A 20-bit encoder is driven from the end of a motor shaft, and the two shafts never line up perfectly. The part between them must pass rotation without backlash while letting the axes sit slightly apart.

- Both shafts end in a flat tongue, 4 mm thick, 18 mm across and 4 mm long. The two tongues stand at right angles to each other.
- From the root of one tongue to the root of the other is 13.6 mm. Leave some float for assembly and heat.
- The space round it is 26 mm across.
- It must push on by hand, with no screws.
- Torque is only the encoder's own friction. Temperature is about 100 °C, speed 3,000 rpm.
- 12,000 a year, as cheap as possible.

A cross coupling suits two crossed tongues: a ring with a slot in each end, at right angles, which slides a little along both. With plain slots, 0.05 mm of play at 8 mm radius would be 0.36°, about 1,000 steps of a 20-bit encoder. So one side of each slot is sprung.

A slit 1.5 mm wide beside the slot frees a leaf on either side of the bore, 1.3 mm thick and 10 mm long. The slot is moulded 3.7 mm wide, so the 4 mm tongue bends the leaves by 0.3 mm and is pressed against the rigid opposite flank. I estimate 12 N per tongue, still to be tested. The slot's mouth is flared, so the tongue enters by hand.

The ring is 22 mm across with a 14 mm bore, and 12 mm long, which leaves 0.8 mm of float at each end. Glass-filled PA6 gives stiff leaves in one moulding, and both slots open along the axis for a simple mould.

CAD program (CadQuery, mm):

```python
"""Coupling disc."""

import cadquery as cq

LEAD_IN = 0.5
TONGUE_WIDE = 4
COUPLING_D = 22
COUPLING_BORE = 14
COUPLING_LENGTH = 12
LEAF_LENGTH, LEAF_THICK, LEAF_SLIT, LEAF_PRELOAD, FLANK_LAND = 10, 1.3, 1.5, 0.3, 3.4


def coupling_slots():
    """At each end: the slot for the tongue, and the slit that frees the leaves beside it. The leaves are drawn as moulded, into the tongue."""
    half, back = (TONGUE_WIDE - LEAF_PRELOAD) / 2, (TONGUE_WIDE - LEAF_PRELOAD) / 2 + LEAF_THICK
    flank = [(half + 0.4, 0), (half, 2 * LEAD_IN), (half, FLANK_LAND), (half - 0.06, LEAF_LENGTH)]
    slots = (
        cq.Workplane("YZ", origin=(-COUPLING_D, 0, 0))
        .center(-LEAF_PRELOAD / 2, 0)
        .polyline(flank + [(-y, z) for y, z in flank[::-1]])
        .close()
        .polyline([(back, 0), (back + LEAF_SLIT, 0), (back + LEAF_SLIT - 0.1, LEAF_LENGTH), (back + 0.1, LEAF_LENGTH)])
        .close()
        .extrude(2 * COUPLING_D)
        .edges("|X")
        .edges(">Z")
        .fillet(0.5)
    )
    other_end = (
        slots.rotate((0, 0, 0), (0, 0, 1), 90)
        .rotate((0, 0, 0), (1, 0, 0), 180)
        .translate((0, 0, COUPLING_LENGTH))
    )
    return [slots, other_end]


def coupling_ring():
    outside, inside = COUPLING_D / 2, COUPLING_BORE / 2
    return (
        cq.Workplane("XZ")
        .polyline([(inside + 0.15, 0), (outside, 0), (outside - 0.15, COUPLING_LENGTH), (inside, COUPLING_LENGTH)])
        .close()
        .revolve(360, (0, 0, 0), (0, 1, 0))
    )


disc = coupling_ring()
for slots in coupling_slots():
    disc = disc.cut(slots)

result = disc
```
